- 1,200 a year, for a light quadcopter frame.
- Holds the roots of four arms up against the floor plate. The arms are 14 mm wide, flat underneath, and run out from the frame's centre at 90° to each other, midway between nose, sides and tail.
- On each arm's centre line, M3 screws pass up at 7.07 and 35.36 mm from the centre and pull with 1,000 N each. Heads are 5.7 mm across.
- Motor thrust presses each root down with 35 N at the inner screw.
- Screws for the electronics, heads 5.7 mm across, must pass at 14.14 and 21.57 mm on every arm with the clamp closed.
- With its two screws out, any one arm slides outward while this part still holds the other three.
- Lowest part of the frame, so it meets grass and grit. Every gram counts.

The load lies only along four lines, so the part is a cross and not a full plate. It is routed from 2.5 mm phenolic laminate with the fibres along the legs. One piece over all four roots stays located by three arms while the fourth is out.

Each leg runs 4.5 mm past its outer screw, which covers the 2.85 mm radius of the head. Across the leg, one edge is 4.5 mm from the screw line and the other 7 mm, flush with the arm's side toward nose or tail. The wider side matters at the 5.9 mm ways for the electronics' screws: it keeps 4.05 mm of laminate there, against 1.55 mm on the narrow side.

Arm screws pass through 3.1 mm holes, close enough to locate the cross, with a lead-in underneath. The inner corners between the legs have a 6 mm radius, so that no sharp notch sits at the middle.

CAD program (build123d, mm):

```python
"""Clamp plate."""

import math
from build123d import *

EAR_SQUARE = 50
NUT_SQUARE = 10  # the inner arm screws and their nuts, inside both board squares
CLAMP_T = 2.5
LEAD_IN = 0.3  # at the mouths that screws enter
SCREW_HOLE = 3.2
CLOSE_HOLE = 3.1  # for the arm screws in floor and clamp plate
STACK_LARGE = 30.5  # 30.5 x 30.5 M3 flight controller square
STACK_SMALL = 20  # 20 x 20 M3 flight controller and video transmitter square
HEAD_WAY = 5.9  # passes the head through clamp plate and arm
OUTER_SCREW_AT = EAR_SQUARE / math.sqrt(2)
INNER_SCREW_AT = NUT_SQUARE / math.sqrt(2)
BOARD_SCREWS_AT = (STACK_SMALL / math.sqrt(2), STACK_LARGE / math.sqrt(2))
ROOT_HALF = 7
CLAMP_EDGE = 4.5  # from the screws to a leg's end and outboard edge; toward nose and tail it is flush with the arm
CLAMP_BLEND_R = 6


def on_legs(*radii):
    """The points at those radii on each leg of the clamp plate."""
    return [point for r in radii for point in ((r, 0), (0, r), (-r, 0), (0, -r))]


CLAMP_HOLES = on_legs(INNER_SCREW_AT, OUTER_SCREW_AT)
CLAMP_WAYS = on_legs(*BOARD_SCREWS_AT)


def rounded(corners, radius):
    return [(x, y, radius) for x, y in corners]


def rounded_outline(corners):
    """A polygon from its corners (x, y, radius)."""
    with BuildSketch(mode=Mode.PRIVATE) as outline:
        Polygon(*[(x, y) for x, y, _ in corners], align=None)
        for x, y, r in corners:
            fillet(outline.vertices().sort_by_distance((x, y, 0))[0], r)
    return outline.sketch


def mouths(face_z, way, points):
    """Places for holes in the face at that height, which looks up (1) or down (-1)."""
    return [Location((x, y, face_z), (0 if way > 0 else 180, 0, 0)) for x, y in points]


def screw_holes(face_z, way, points, d=SCREW_HOLE):
    """Through holes, with their lead-in on that face."""
    with Locations(*mouths(face_z, way, points)):
        CounterSinkHole(d / 2, d / 2 + LEAD_IN, counter_sink_angle=90)


end = OUTER_SCREW_AT + CLAMP_EDGE
left_legs = [
    (ROOT_HALF, -ROOT_HALF, CLAMP_BLEND_R),
    *rounded([(end, -ROOT_HALF), (end, CLAMP_EDGE)], CLAMP_EDGE),
    (CLAMP_EDGE, CLAMP_EDGE, CLAMP_BLEND_R),
    *rounded([(CLAMP_EDGE, end), (-ROOT_HALF, end)], CLAMP_EDGE),
]
outline = rounded_outline(left_legs + [(-x, -y, r) for x, y, r in left_legs])
with BuildPart() as clamp:
    with BuildSketch():
        add(outline)
    extrude(amount=CLAMP_T)
    screw_holes(0, -1, CLAMP_HOLES, CLOSE_HOLE)
    with Locations(*CLAMP_WAYS):
        Hole(HEAD_WAY / 2)

result = clamp.part
```
